- Holds a mower's bumper bar ahead of its frame. Two stays share the job, 374 mm apart.
- Datum: front face of the bolted mounting plate, on the stay's axis.
- The bar's rear face is 102.7 mm ahead of it. The bar is 40 x 40 x 2.5 mm square tube in S355, at the same height.
- The plate is 50 mm high. Its two M8 bolts lie 46 mm to either side, with 13 mm hexagon heads at the front that need a socket.
- A 2,500 N push may land as far as 620 mm from the machine's middle. One stay is then pushed with 5.4 kN and the other pulled with 2.9 kN.
- Knocks, mud, rain. 600 a year.

A short length of the bar's own tube is the simplest answer: 40 x 40 x 2.5 in S355, sawn square at both ends to 102.7 mm. No second section has to be bought, and offcuts from the bars can be used up.

Its section of about 360 mm² carries the 5.4 kN push with 15 MPa. A push at the bar's end also tries to turn the stay sideways, with at most 2,500 x 433 = 1.08 kN m. That would add 258 MPa, which S355 can take and mild steel can't. A closed tube is equally stiff both ways.

The sides stand 20 mm from the axis, so 18 mm stays free between tube and bolt head, enough for a socket. The flat ends give a weld all round on bar and plate. There are no holes and no mitres, so a saw stop sets the only size that matters.

The part in CadQuery (millimetres):

```python
"""Bumper stay, along X from its end at the bar (x = 0) to the mounting plate's front face, the brief's datum (x = 102.65)."""

import cadquery as cq

PL6 = 6.35
TUBE = 50
FRONT_X = -482
BUMPER_TUBE = (40, 40, 2.5, 4)
BUMPER_X = -636
STAY_PLATE_X = FRONT_X - TUBE / 2 - PL6
STAY_LENGTH = STAY_PLATE_X - BUMPER_X - BUMPER_TUBE[0] / 2
section = BUMPER_TUBE
length = STAY_LENGTH

w, h, wall, r = section
bore = (
    cq.Workplane("YZ")
    .rect(w - 2 * wall, h - 2 * wall)
    .extrude(length)
    .edges("|X")
    .fillet(r - wall)
)
tube = (
    cq.Workplane("YZ")
    .rect(w, h)
    .extrude(length)
    .edges("|X")
    .fillet(r)
    .cut(bore)
)

result = tube
```
